Between the first and last segments of a toy hand's finger sits a link with a joint at each end. Datum: its near pin, Z along the straight finger, X toward the palm side; mm.

- Near joint: the previous segment's fork is 8.2 wide inside, with cheeks of radius 4 and a square end at Z 0 behind the pin. It holds a 3 mm steel pin. Bend 70°.
- Far joint: at Z 25, the fingertip's tongue, 7.8 wide and of radius 4.1, turns 70° on another 3 mm pin, held by this link. That pin has a 4 mm head and, just under it, a knurl 3.2 across.
- Near spring: coil 4.3 across, 2.7 long, on the pin; one leg presses on this link, toward the back.
- Far spring: the same, in the fingertip's tongue; one leg reaches into this link and presses on the inside of its back, 4 short of the far pin.
- A 0.8 tendon passes at X 2.5 with up to 43 N.
- A knock on the straight finger puts 465 N on the near pin and 246 N on the far one.
- Neighbouring fingers stand 15 apart.
- Painted-metal appearance; 200,000 a year, two per hand.

A slotted tongue at one end and a fork at the other let both joints use the same 3 mm pin. The tongue is 7.8 mm wide, with 0.2 mm of play on each side in its fork. Its 3 mm slot takes the spring and lets the tendon through. The two eyes left bear 465/(3 × 4.6) = 34 MPa, and the far cheeks 246/(3 × 4.0) = 21 MPa. Both suit ABS, which yields at 65 MPa in compression.

The near hole is 3.2 mm and runs on its pin; the far one is 2.99 mm, so that the pin's 3.2 mm knurl bites into the cheek under its head and grips. A spot face lets the pin's head stand on the whole cheek.

Behind the pins the ends are square, and meet the neighbours when the finger is straight. In front they are set back by 5 × tan 35° = 3.5 mm, so two segments meet there only at the full bend. The front wall ends in R2.5 rounds, over which the tendon slides.

It is moulded along its length with a slide for the holes, then painted.

The model, in build123d:

```python
"""Finger middle medium."""

import math
from build123d import *

DRAFT = 3
PLAY, SEAT = 0.25, 0.1  # between faces that slide, and faces that only locate
BACK, FRONT = -1, 1
LEAD_IN = 0.3
TOP_SLOPES = {BACK: 8, FRONT: 12}
FINGER_W = 13
FINGER_BACK = 7
FINGER_FRONT = 5
FINGER_EDGE_R = 1.2
MIDDLES = {"short": 21, "medium": 25, "long": 28}
FULL_BEND = (60, 70, 70)
BORE_BACK, BORE_FRONT, BORE_R, FORK_W, SEGMENT_DRAFT = 5.3, 3.2, 0.8, 8.2, 0.6
EAR_R, EAR_ROOM = 4, 4.25  # a fork's cheeks
TONGUE_W, BARREL_R, ROOT_W, ROOT_R = 7.8, 4.1, 9.4, 4.3  # the tongue of a middle or end joint, and that of a knuckle
TONGUE_SLOT_W = 3  # parts a tongue into two eyes, for the joint's spring and the tendon
GUIDE_R, GUIDE_TURN = 2.5, 40  # both ends of a segment's front wall are rounded under the tendon
BASE_BRIDGE, MIDDLE_BRIDGE = 12.5, 6.6  # where a tongue ends in its segment
PIN_HEAD_D = 4
PIN_RUN_D = 3.2
PIN_PRESS_D = 2.99
PIN_SEAT = FINGER_W / 2 - SEAT  # the head stands on a spot face, so that the whole cheek bears
KNUCKLE_DROP = 4.4
KNUCKLE_MITRE = 10.6
KNUCKLE_RUN_D = 3.7
HOOK_R = 6
CORD_WAY_W = 2.4


def tan(degrees):
    return math.tan(math.radians(degrees))


def polar(radius, degrees):
    return radius * math.cos(math.radians(degrees)), radius * math.sin(math.radians(degrees))


MITRE = FINGER_FRONT * tan(FULL_BEND[1] / 2)  # a segment's front wall ends so far from the pin
GUIDE_L = polar(GUIDE_R, GUIDE_TURN)[1]


def oblong(x0, x1, y0, y1, z=0.0, radius=0.0):
    with BuildSketch(Plane.XY.offset(z)) as sketch:
        with Locations(((x0 + x1) / 2, (y0 + y1) / 2)):
            Rectangle(abs(x1 - x0), abs(y1 - y0))
        if radius:
            fillet(sketch.vertices(), radius)
    return sketch.sketch


def finger_section(z):
    return oblong(-FINGER_BACK, FINGER_FRONT, -FINGER_W / 2, FINGER_W / 2, z, FINGER_EDGE_R)


def beyond_fork(length, far=2 * FINGER_W):
    """Side view of all that lies past a segment's far end: the open stop, the ear, and a mitre for the bend."""
    out = FINGER_FRONT + 1
    corner = Vector(FINGER_FRONT, -MITRE)
    touch = math.degrees(math.acos(EAR_R / corner.length)) - FULL_BEND[1] / 2
    ear = Vector(polar(EAR_R, touch))
    end = ear + (corner - ear) * ((out - ear.X) / (corner.X - ear.X))
    with BuildSketch(Plane((0, 0, length), x_dir=(1, 0, 0), z_dir=(0, -1, 0))) as beyond:
        with BuildLine():
            ThreePointArc((-EAR_R, 0), (0, EAR_R), ear)
            Polyline(ear, end, (far, end.Y), (far, far), (-far, far), (-far, 0), (-EAR_R, 0))
        make_face()
    return beyond.sketch


def before_root(knuckle=False, far=2 * FINGER_W):
    """Side view of all that lies before a segment's near end, where only its tongue reaches."""
    out = FINGER_FRONT + 1
    with BuildSketch(Plane.XZ) as before:
        with BuildLine():
            if knuckle:
                lean = FULL_BEND[0] - TOP_SLOPES[FRONT]
                mitre = KNUCKLE_DROP * math.cos(math.radians(TOP_SLOPES[FRONT])) / math.cos(math.radians(lean))
                start, end = (-far, KNUCKLE_DROP - far * tan(TOP_SLOPES[BACK])), (far, KNUCKLE_MITRE)
                room = HOOK_R + PLAY  # at a knuckle, clears the palm's hooks over the knuckle rod, so that only the heel behind them bears
                stop, flank = (polar(room, 90 + slope + way * math.degrees(math.acos(KNUCKLE_DROP * math.cos(math.radians(top)) / room)))
                               for slope, way, top in ((TOP_SLOPES[BACK], 1, TOP_SLOPES[BACK]), (lean, -1, TOP_SLOPES[FRONT])))
                Line(start, stop)
                RadiusArc(stop, flank, room)
                Polyline(flank, ((KNUCKLE_MITRE - mitre) / tan(lean), KNUCKLE_MITRE), end)
            else:
                corner = Vector(FINGER_FRONT, MITRE)
                room = Vector(polar(EAR_ROOM, FULL_BEND[1] / 2 + math.degrees(math.acos(EAR_ROOM / corner.length))))
                lip = room + (corner - room) * ((out - room.X) / (corner.X - room.X))
                start, end = (-far, 0), (far, lip.Y)
                Line(start, (-EAR_ROOM, 0))
                RadiusArc((-EAR_ROOM, 0), room, EAR_ROOM)
                Polyline(room, lip, end)
            Polyline(end, (far, -far), (-far, -far), start)
        make_face()
    return before.sketch


def tongue(top, knuckle):
    radius, width = (ROOT_R, ROOT_W) if knuckle else (BARREL_R, TONGUE_W)
    neck, half = radius + top * tan(SEGMENT_DRAFT), width / 2 + top * tan(SEGMENT_DRAFT)
    with BuildPart() as part:
        with BuildSketch(Plane.XZ):
            with BuildLine():
                ThreePointArc((-radius, 0), (0, -radius), (radius, 0))
                back = [(-neck, top)] if knuckle else [(-BORE_BACK, top), (-BORE_BACK, 0)]  # a web ties the eyes to the stop
                Polyline((radius, 0), (neck, top), *back, (-radius, 0))
            make_face()
        extrude(amount=width, both=True)
        with BuildSketch(Plane.YZ):
            foot = width / 2 - (radius - 1) * tan(SEGMENT_DRAFT)
            flank = [(foot - 1.5 * LEAD_IN, -radius - SEAT), (foot, 1 - radius), (half, top)]  # the nose leads it into the fork
            Polygon(*flank, *[(-y, z) for y, z in reversed(flank)], align=None)
        extrude(amount=2 * width, both=True, mode=Mode.INTERSECT)
    return part.part


def guide_arc(face, crown, way):
    """Three points of the round that leaves the front wall's inner face at z = crown, and flares up (1) or down (-1)."""
    return [Vector(face + GUIDE_R, crown) + polar(GUIDE_R, 180 - way * turn) for turn in (0, GUIDE_TURN / 2, GUIDE_TURN + 2)]


def tongue_slot(face, wall_end, top):
    """The slot between a tongue's eyes. The spring's leg presses on its back, and the tendon enters over the round at its front."""
    crown, middle, end = guide_arc(face, wall_end + GUIDE_L, -1)
    low, half = -ROOT_R - 1, TONGUE_SLOT_W / 2 + ROOT_R * tan(SEGMENT_DRAFT)
    with BuildPart() as slot:
        extrude(oblong(-BORE_BACK, FINGER_W, -half, half, low), top - low, taper=SEGMENT_DRAFT)
        with BuildSketch(Plane.XZ):
            with BuildLine():
                ThreePointArc(crown, middle, end)
                Polyline(end, (ROOT_R + PLAY, end.Y - SEAT), (ROOT_R + PLAY + SEAT, low), (-FINGER_W, low), (-FINGER_W, top), (face, top), crown)
            make_face()
        extrude(amount=FINGER_W, both=True, mode=Mode.INTERSECT)
    return slot.part


def pin_hole(diameter, z, mouth, outer):
    """A cross hole with a lead-in at y = mouth, beyond which it widens to the outer diameter."""
    radius, step = diameter / 2, [(outer / 2, mouth), (outer / 2, mouth + 1), (0, mouth + 1)]
    with BuildPart() as hole:
        with BuildSketch(Plane.XY.offset(z)):
            Polygon((0, -FINGER_W), (radius, -FINGER_W), (radius, mouth - LEAD_IN), (radius + LEAD_IN, mouth), *step, align=None)
        revolve(axis=Axis((0, 0, z), (0, 1, 0)))
    return hole.part


def pin_holes(knuckle, length=None):
    """The running hole in the tongue, and the tight one through the fork, spot-faced for the pin's head."""
    running, width = (KNUCKLE_RUN_D, ROOT_W) if knuckle else (PIN_RUN_D, TONGUE_W)
    holes = [pin_hole(running, 0, width / 2 + SEAT / 2, running + 2 * LEAD_IN + SEAT)]
    return holes + [pin_hole(PIN_PRESS_D, length, PIN_SEAT, PIN_HEAD_D + 2 * SEAT)] if length else holes


def segment_room(length, bridge):
    """The bore, open on the palm side between the cheeks of the fork, where the tendon leaves it over a round."""
    top, lip = length + EAR_R + 1, length - MITRE
    half = FORK_W / 2 + (top - length) * tan(SEGMENT_DRAFT)
    crown, middle, end = guide_arc(BORE_FRONT, lip - GUIDE_L, 1)
    with BuildPart() as room:
        extrude(oblong(-BORE_BACK, BORE_FRONT + (top - crown.Y) * tan(SEGMENT_DRAFT), -half, half, top, BORE_R), bridge - top, taper=SEGMENT_DRAFT)
        extrude(oblong(0, FINGER_FRONT + 1, -half, half, top), lip - top, taper=SEGMENT_DRAFT)
        shut_off = Plane((FINGER_FRONT + SEAT, 0, lip), x_dir=(0, 1, 0), z_dir=(1, 0, -tan(DRAFT + 1)))
        split(bisect_by=shut_off, keep=Keep.BOTTOM)
        with BuildSketch(Plane.XZ):
            with BuildLine():
                ThreePointArc(crown, middle, end)
                Polyline(end, (0, end.Y), (0, crown.Y), crown)
            make_face()
        extrude(amount=CORD_WAY_W / 2, both=True)
    return room.part


length = MIDDLES["medium"]
knuckle = False

wall_end, bridge = (KNUCKLE_MITRE, BASE_BRIDGE) if knuckle else (MITRE, MIDDLE_BRIDGE)
top, face = length + EAR_R + 1, BORE_FRONT - (length - MITRE - GUIDE_L - bridge) * tan(SEGMENT_DRAFT)
with BuildPart() as part:
    extrude(finger_section(top), -top - 1, taper=SEGMENT_DRAFT)
    extrude(beyond_fork(length), FINGER_W, both=True, mode=Mode.SUBTRACT)
    extrude(before_root(knuckle), FINGER_W, both=True, mode=Mode.SUBTRACT)
    add(tongue(bridge, knuckle))
    add(tongue_slot(face, wall_end, bridge), mode=Mode.SUBTRACT)
    add(segment_room(length, bridge), mode=Mode.SUBTRACT)
    add(pin_holes(knuckle, length), mode=Mode.SUBTRACT)

result = part.part
```
